A rover's suspension pivots are bolted to the outside of its body, whose walls are 2 mm aluminium sheet. Inside, a block 104 mm wide and 14 mm thick backs the wall. Beyond that block the sheet alone would flex, and this part is to stiffen it there from outside.

Measured from the pivot's axis, x along the wall and z up:

- the pivot has a 30 mm spigot and four M6 screws on a 48 mm circle, at 45°;
- a stop is held by three M6 screws at z = −43, x = −30, 0 and 30;
- cables pass at x = ±36, z = 38 through 11 mm grommets;
- the wall ends at z = −82 and +87, with bends of 4 mm outside radius;
- a post stands at x = 126 on one side.

The pivot brings a moment of 55 N m into the wall. Six a year; sand and dust.

The wall bends most along the edges of the inner block, 52 mm from the axis. A second sheet across those edges doubles the bending stiffness there, if it is held to the wall on both sides of them. I use 2 mm 5052-H32, like the wall, cut by laser; it needs no fold.

The sheet is 180 mm wide, so it runs 38 mm past the block on both sides and still clears the post. In height it covers z = −78 to +78, which is where the wall's lower bend begins, so it lies flat. The corners have a 10 mm radius.

The screws of pivot and stop clamp only its middle, up to 30 mm from the pivot's upright. With those alone, its margins beyond the block would be loose, and where the wall bends away from them the sheet would add no stiffness. So it has four 4.1 mm holes on each side, at x = ±80 and z = −60, −20, 20 and 60, for 4 mm sealed blind rivets through both sheets, 28 mm outside the block's edges. I ask the wall's designer for the same eight 4.1 mm holes round each pivot. The other holes are 31 mm for the spigot, 6.6 mm for the M6 screws and 11 mm for the grommets, which then grip both sheets. The pattern is symmetrical about the pivot's upright, so the piece fits either way round.

CAD program (build123d, mm):

```python
"""Doubler. x runs along the wall, y up and z outward from the sheet's outer face; the pivot's axis is at x = 0, y = 551."""

import math
from build123d import *

ADD = Mode.ADD
CUT = Mode.SUBTRACT
CENTRE = [(0, 0)]


def polar(r, angle):
    return r * math.cos(math.radians(angle)), r * math.sin(math.radians(angle))


def circle(d, count, start=0):
    return [polar(d / 2, start + 360 * k / count) for k in range(count)]


def grid(xs, ys):
    return [(x, y) for x in xs for y in ys]


def moved(points, x, y):
    return [(a + x, b + y) for a, b in points]


CLEAR = {3: 3.4, 4: 4.5, 5: 5.5, 6: 6.6}
PIVOT_Z = 551
STUB_BOLTS = circle(48, 4, 45)
PIVOT_CABLES = grid((-36, 36), [38])
STOP_BOLTS = grid((-30, 0, 30), [508])
RIVET_HOLE, RIVETS = 4.1, moved(grid((-80, 80), (-60, -20, 20, 60)), 0, PIVOT_Z)  # 4 mm sealed blind rivets hold the margins to the wall, which needs the same holes
SHEET = 2
WAYS = {"X": Vector(1, 0, 0), "Y": Vector(0, 1, 0), "Z": Vector(0, 0, 1)}


def plane(axis, at):
    return {"X": Plane.YZ.offset(at), "Y": Plane.XZ.offset(-at), "Z": Plane.XY.offset(at)}[axis]


def outline(points, on=Plane.XY, corner=fillet):
    """A polygon; a third number rounds or chamfers that corner."""
    with BuildSketch(on) as sketch:
        with BuildLine():
            Polyline(*[p[:2] for p in points], close=True)
        make_face()
        for p in points:
            if len(p) > 2:
                corner(sketch.vertices().sort_by_distance((*p[:2], 0))[0], p[2])
    return sketch.sketch


def prism(points, start, end, axis="Z", mode=ADD):
    extrude(outline(points, plane(axis, min(start, end))), abs(end - start), dir=WAYS[axis], mode=mode)


def block(a0, a1, b0, b1, start, end, axis="Z", mode=ADD, r=0):
    prism([(a, b, r)[:3 if r else 2] for a, b in ((a0, b0), (a1, b0), (a1, b1), (a0, b1))], start, end, axis, mode)


def boss(d, start, end, at=CENTRE, axis="Z", mode=ADD):
    with BuildSketch(plane(axis, min(start, end))) as sketch:
        with Locations(*at):
            Circle(d / 2)
    extrude(sketch.sketch, abs(end - start), dir=WAYS[axis], mode=mode)


def bore(d, start, end, at=CENTRE, axis="Z"):
    boss(d, start, end, at, axis, CUT)


def pivot_holes(x, depth):
    bore(31, depth, 0, [(x, PIVOT_Z)])
    bore(CLEAR[6], depth, 0, moved(STUB_BOLTS, x, PIVOT_Z) + moved(STOP_BOLTS, x, 0))
    bore(11, depth, 0, moved(PIVOT_CABLES, x, PIVOT_Z))


with BuildPart() as doubler:
    block(-90, 90, 473, 629, -SHEET, 0, r=10)
    pivot_holes(0, -SHEET)
    bore(RIVET_HOLE, -SHEET, 0, RIVETS)

result = doubler.part
```
